A 10 mm round pin crosses a stake socket at the edge of a carrier's deck. When the nut on its inner end is tightened, something must stop the pin from being drawn through. That stop is your part; it is welded to the pin.

From the stake's axis outward: the socket's face is at 22.5 mm, the deck's edge ends at 39 mm, and the pin begins to bend at 45 mm. The hole through the deck's edge is 17.5 mm in diameter and leans 4° to the pin, as the edge does, and the part must pass through it with the pin. Allow for 5 kN of nut tension. Rain and mud; 60 pieces a year.

The stop has to reach from the socket out past the deck's edge, where its weld to the pin has room. A sleeve does that: 20.5 mm long, it ends at 43 mm, 4 mm outside the edge and 2 mm before the bend.

Tube of 16 × 2.9 mm leaves a bore of 10.2 mm, so it slides over the rod, but only just: a wall 0.1 mm too thick uses up the play, and such tube may be off by 0.4 mm. Where it sticks, a 10.2 mm drill is run through. Outside there is 0.75 mm on the radius in the deck's hole, and 0.5 mm at the tightest spot, because the hole leans. The ring's area is 119 mm², and 5 kN presses on it with 42 MPa, so S235 is ample and welds well to a mild steel pin.

Two square saw cuts finish it, with the drill where the bore is tight. Turning from solid bar would only remake a tube that can be bought. It is powder coated together with the pin.

CAD program (OpenSCAD, mm):

```openscad
// Pin collar. z = 0 lies on the socket's face, 22.5 mm from the stake's axis, and z runs outward along the pin.

$fn = 96;

SOCKET_TUBE = [45, 45, 2];
STAKE_PIN_OUT = 60;
PIN_COLLAR = [[16, 2.9], STAKE_PIN_OUT - 17 - SOCKET_TUBE[1] / 2];

eps = 0.01;

// A length of round tube [d, wall] along z.
module tube(size, length) {
    difference() {
        cylinder(d = size[0], h = length);
        translate([0, 0, -eps])
            cylinder(d = size[0] - 2 * size[1], h = length + 2 * eps);
    }
}

tube(PIN_COLLAR[0], PIN_COLLAR[1]);
```
